A mobile robot's drive wheel hangs on a sprung arm under the chassis. Two lugs hold the arm's pivot; this is the outer one. Datum: the pivot axis, 50 mm above the ground.

- Above: the flat underside of a 4 mm steel chassis tray, 72 mm over the axis.
- Pivot: a ground shoulder screw, 12 mm in diameter. It must run true with the inner lug's thread, 29.6 mm away face to face. 10.4 mm of its shoulder is left for this lug.
- The arm's bronze flange rubs on the inner face.
- Load at the pivot: 1,100 N along the robot and 600 N upward, with 200 N along the axis.
- Nothing may hang lower than 25 mm below the axis.
- Indoor floors, dry.
- 120 a year.

The lug is a short bracket under a steel tray, so I cut it by laser from 10 mm S235 plate and weld it on. Ten millimetres uses the shoulder that is left and keeps 0.4 mm free under the screw's head.

The shape widens from 32 mm at the foot to 64 mm at the tray, as the bending moment does. At the weld, 1,100 N x 72 mm on a 10 x 64 mm section gives about 12 MPa. The 200 N along the axis bends it the weak way, with 200 x 72 / (64 x 10² / 6) = 13.5 MPa.

The foot ends 17 mm below the axis with 14 mm corners. That leaves at least 11 mm of metal round the 12 mm bore and stays inside the ground limit.

Welding would pull two finished bores out of line. So the laser cuts this one only 10 mm wide. After welding it is bored and reamed to 12 mm, and the inner lug is drilled and tapped in the same setting.

CAD program (CadQuery, mm):

```python
"""Plain pivot lug. One lug of each pair is tapped for the pivot screw.

The origin lies on the pivot axis, halfway through the plate; y points up and z runs along the axis.
TRAY_Z and PIVOT_Z are heights above the ground.
"""

import cadquery as cq

TRAY_Z = 122
PIVOT_Z = 50
PIVOT_D = 12
LUG_T = 10

bore = PIVOT_D

lug = (
    cq.Workplane("XY")
    .polyline([(-32, TRAY_Z - PIVOT_Z), (-16, -17), (16, -17), (32, TRAY_Z - PIVOT_Z)])
    .close()
    .extrude(LUG_T / 2, both=True)
    .edges("|Z")
    .edges("<Y")
    .fillet(14)
    .faces(">Z")
    .workplane(origin=(0, 0, 0))
    .hole(bore)  # as reamed after welding; the laser cuts it 10 wide
)

result = lug
```
